- Job: the upright that carries a small sorting arm on a table.
- Datum: table top. The arm's shoulder axis stands 52 mm in front of the near face.
- A steel fork lies on the near face and takes M6 screws at 304 and 366 mm. A block above it takes one at 403.5 mm and ends at 416 mm.
- These screws must be reachable from the far side with the arm in place. Their heads are 10 mm across.
- Two corner brackets for 40 mm profile hold the foot, on the far face and one side. That side also carries a switch bracket at 321 mm and a cable clip at 74 mm. All use standard nuts for 8 mm slots.
- Load: 46 N of weight and 12 N m of bending.
- Clear height 750 mm; dry room.
- 500 a year.

The brackets and nuts fix a 40 × 40 section with an 8 mm slot in each face, so the column is extruded in 6063 and sawn to 650 mm. The slots let bracket, clip and switch be set at any height without further holes.

Only the three arm screws need machining. Each gets a 6.6 mm hole right through and an 11 mm counterbore from the far face. The counterbore is 12.2 mm deep, which is the slot's own depth, so it opens the slot's lips for the head and seats it on the core. From there 27.8 mm remain to the near face, and a 35 mm screw comes out by 7.2 mm, enough for the fork and a nut. A head on the outer lips would need a screw 12 mm longer and would stand out of the face.

The model, in CadQuery:

```python
"""Column."""

import math
import cadquery as cq

STACK = 55  # from one housing to the next on an axle
ARM_Z = 335  # middle housings above the table
COLUMN = 40
COLUMN_H = 650
SLOT, SLOT_LIP, SLOT_DEEP = 8, 4.5, 12.2  # slot 8 of the 40 series
WALL = 2
DISC_Z = 25
FORK_SCREW = 31
PLATE_Z = STACK + DISC_Z + 1
BLOCK_H = 25
COLUMN_HOLES = (ARM_Z - FORK_SCREW, ARM_Z + FORK_SCREW, ARM_Z + PLATE_Z - BLOCK_H / 2)  # fork and block are screwed from the far side, where a key always reaches


def both_sides(points):
    """An outline that is symmetric about x, from its upper half."""
    return [*points, *[(x, -y) for x, y in reversed(points)]]


def make_profile():
    face = COLUMN / 2
    profile = cq.Workplane("XY").rect(COLUMN, COLUMN).extrude(COLUMN_H).edges("|Z").fillet(4)
    slot = (
        cq.Workplane("XY")
        .polyline(both_sides([(face + 1, SLOT / 2), (face - SLOT_LIP, SLOT / 2), (face - SLOT_LIP, 7), (face - WALL, 7), (face - WALL, 10), (face - 6.5, 10), (face - SLOT_DEEP, 4.6)]))
        .close()
        .extrude(COLUMN_H)
    )
    for angle in (0, 90, 180, 270):
        profile = profile.cut(slot.rotate((0, 0, 0), (0, 0, 1), angle))
    profile = (
        profile.edges("|Z")
        .filter(lambda e: math.hypot(e.Center().x, e.Center().y) < face + 2)
        .fillet(0.4)
    )
    bore = cq.Workplane("XY").circle(3.4).extrude(COLUMN_H)
    corners = cq.Workplane("XY").rarray(30, 30, 2, 2).rect(6, 6).extrude(COLUMN_H).edges("|Z").fillet(2)
    return profile.cut(bore).cut(corners)


def make_column():
    return (
        make_profile()
        .copyWorkplane(cq.Workplane("YZ", origin=(COLUMN / 2, 0, 0)))
        .pushPoints([(0, z) for z in COLUMN_HOLES])
        .cboreHole(2 * 3.3, 2 * 5.5, SLOT_DEEP, COLUMN)
    )


result = make_column()
```
